We need the hollow link between a robot's forearm hub and its wrist fork. Datum: the hub's face; the fork's face is 139.15 mm ahead of it on the same axis.

The hub is 120 across, with a raised pilot of 76.96, 3 high, eight M6 threads on 106, and a radial slot for a 5 mm dowel at radius 53. A cable tube's flange, 48 across, stands 6 mm proud of it, plus screw heads. The fork has a 40 mm bore, six M6 screws on 52 that come from its inside, and a dowel slot at radius 26 on the same side.

Four 4.5 mm leads with plugs of 10 by 7 pass through. A grommet for a 32 mm hole, 16 deep, grips them at the fork's end. Worst bending is 243 N m at the hub, peak torque 98 N m. J2 lifts this link, so weight counts. 300 a year.

A tube is the right section for bending and torsion with leads inside. A356 keeps it light, and a sand casting with one core gives the flange, tube and front web in one piece. Both ends are then turned, so that the pilots share an axis.

The tube is 86 outside and 74 inside. Even without its ribs, 243 N m / 28.2 cm³ makes 8.6 MPa, so the 6 mm wall follows from casting and not from strength. Four ribs bring the outside to 96.

At the rear a 12 mm flange of 120 takes the eight screws, with a 77 mm recess for the hub's pilot. Just ahead of it the ribs are cut back to 94 for the screw heads. In front a 16 mm web takes the six M6 threads, the 32 mm grommet hole and a 39.96 mm spigot. The front screws hold 6 × 8.3 kN × 0.15 × 26 mm = 194 N m by friction, twice the peak. The dowels only clock the joints.

The part in FreeCAD (millimetres):

```python
"""Neck."""

import math

import FreeCAD as App
import Part
from FreeCAD import Vector

UP = Vector(0, 0, 1)
DOWN = Vector(0, 0, -1)
DRILL_POINT = 140


def ring(count, pcd, z, start=None):
    angles = [math.radians((180 / count if start is None else start) + 360 * k / count) for k in range(count)]
    return [Vector(pcd / 2 * math.cos(a), pcd / 2 * math.sin(a), z) for a in angles]


FOREARM_L = 653.15
STOCK, PRINT = 3, 25  # castings: machining stock, length of core prints
SLIP = 0.04
SPIGOT = 3
HOLLOW_OUT = 21
J4_SEAT = 149
HUB_D = 120
HUB_FACE = 6
NECK_D, NECK_BORE, NECK_RIB, NECK_RIB_W, NECK_FLANGE, NECK_PCD = 86, 74, 96, 22, 12, 106
NECK_PILOT, NECK_WEB, NECK_WAY, NECK_SPIGOT, NECK_FRONT_PCD, NECK_COLLAR = 77, 16, 32, 40, 52, 94
FORK_REAR = -338
NECK_X = J4_SEAT + HOLLOW_OUT + HUB_FACE - FOREARM_L
NECK_L = FORK_REAR - NECK_X
NECK_DOWEL, NECK_RELIEF = 5, 6

NECK_FAR = HUB_D
NECK_SPIGOT_R = (NECK_SPIGOT - SLIP) / 2
NECK_TOP = NECK_L + SPIGOT - 0.5
NECK_TURNINGS = [
    [(0, -9), (NECK_FAR, -9), (NECK_FAR, NECK_FLANGE), (HUB_D / 2, NECK_FLANGE), (HUB_D / 2, 0.5), (HUB_D / 2 - 0.5, 0),
     (NECK_PILOT / 2 + 0.5, 0), (NECK_PILOT / 2, 0.5), (NECK_PILOT / 2, SPIGOT + 1), (0, SPIGOT + 1)],
    [(NECK_COLLAR / 2, NECK_FLANGE), (NECK_COLLAR / 2, NECK_FLANGE + NECK_RELIEF),
     (NECK_FAR, NECK_FLANGE + NECK_RELIEF), (NECK_FAR, NECK_FLANGE)],
    [(0, NECK_L + 9), (0, NECK_L - NECK_WEB - 2), (NECK_WAY / 2, NECK_L - NECK_WEB - 2), (NECK_WAY / 2, NECK_TOP),
     (NECK_SPIGOT_R - 0.5, NECK_TOP), (NECK_SPIGOT_R, NECK_TOP - 0.5), (NECK_SPIGOT_R, NECK_L),
     (NECK_FAR, NECK_L), (NECK_FAR, NECK_L + 9)],
]


def turned(profile):
    """The solid of a profile of (radius, z) about the Z axis."""
    points = [Vector(r, 0, z) for r, z in profile]
    return Part.Face(Part.makePolygon(points + points[:1])).revolve(Vector(0, 0, 0), UP, 360)


def drilled(points, way, d, depth):
    """Drilled holes, depth into the face that looks along way."""
    into = way * -1
    point = d / 2 / math.tan(math.radians(DRILL_POINT / 2))
    return [Part.makeCylinder(d / 2, depth, at, into).fuse(Part.makeCone(d / 2, 0, point, at + into * depth, into))
            for at in points]


def neck_section():
    """A tube with four ribs along it."""
    along = Vector(NECK_RIB / 2 + 2, -NECK_RIB_W / 2 - 1, 0).normalize()
    out = Vector(-along.y, along.x, 0)
    side = out.y * NECK_RIB_W  # distance of the rib's side from the axis

    def rounding(radius, r):
        """Points of the fillet between a circle and the rib's side; r is negative in a hollow corner."""
        offset = side - r
        centre = out * offset + along * math.sqrt((radius - r) ** 2 - offset ** 2)
        radial = Vector(centre).normalize()
        return centre + radial * r, centre + (out + radial).normalize() * r, centre + out * r

    def low(p):
        return Vector(p.x, -p.y, 0)

    foot, foot_mid, foot_side = rounding(NECK_D / 2, -3.5)
    tip, tip_mid, tip_side = rounding(NECK_RIB / 2, 3.5)
    between = NECK_D / 2 * math.sqrt(0.5)
    quarter = [
        Part.Arc(low(foot), low(foot_mid), low(foot_side)),
        Part.LineSegment(low(foot_side), low(tip_side)),
        Part.Arc(low(tip_side), low(tip_mid), low(tip)),
        Part.Arc(low(tip), Vector(NECK_RIB / 2, 0, 0), tip),
        Part.Arc(tip, tip_mid, tip_side),
        Part.LineSegment(tip_side, foot_side),
        Part.Arc(foot_side, foot_mid, foot),
        Part.Arc(foot, Vector(between, between, 0), Vector(foot.y, foot.x, 0)),
    ]
    edges = [curve.toShape().rotated(Vector(0, 0, 0), UP, 90 * k) for k in range(4) for curve in quarter]
    return Part.Face(Part.Wire(edges))


def neck_outside():
    rim, collar = HUB_D / 2 + STOCK, NECK_COLLAR / 2 - 0.5
    tube = neck_section().extrude(Vector(0, 0, NECK_L + 2 * STOCK))
    flange = turned([(0, -2 * STOCK), (rim, -2 * STOCK), (rim, NECK_FLANGE + STOCK), (collar, NECK_FLANGE + STOCK + 1),
                     (NECK_D / 2 - 1, NECK_FLANGE + 18), (0, NECK_FLANGE + 18)])
    return tube.fuse(flange).removeSplitter()


def neck_core():
    bore, way, web = NECK_BORE / 2, NECK_WAY / 2 - 2.5, NECK_L - NECK_WEB
    return turned([(0, -PRINT), (bore - 1, -PRINT), (bore - 1, 6), (bore, 9), (bore, web - 4), (bore - 4, web),
                   (way, web), (way, NECK_L + PRINT), (0, NECK_L + PRINT)])


neck = neck_outside().cut(neck_core())
for profile in NECK_TURNINGS:
    neck = neck.cut(turned(profile))

holes = drilled(ring(8, NECK_PCD, 0), DOWN, 6.6, NECK_FLANGE + 1)
front_taps = drilled(ring(6, NECK_FRONT_PCD, NECK_L, 0), UP, 6, NECK_WEB + 3)
dowels = (drilled([Vector(0, -NECK_PCD / 2, 0)], DOWN, NECK_DOWEL, 7.5)
          + drilled([Vector(0, -NECK_FRONT_PCD / 2, NECK_L)], UP, NECK_DOWEL, 7))
for tool in holes + front_taps + dowels:
    neck = neck.cut(tool)

result = neck.removeSplitter()
Part.show(result)
```
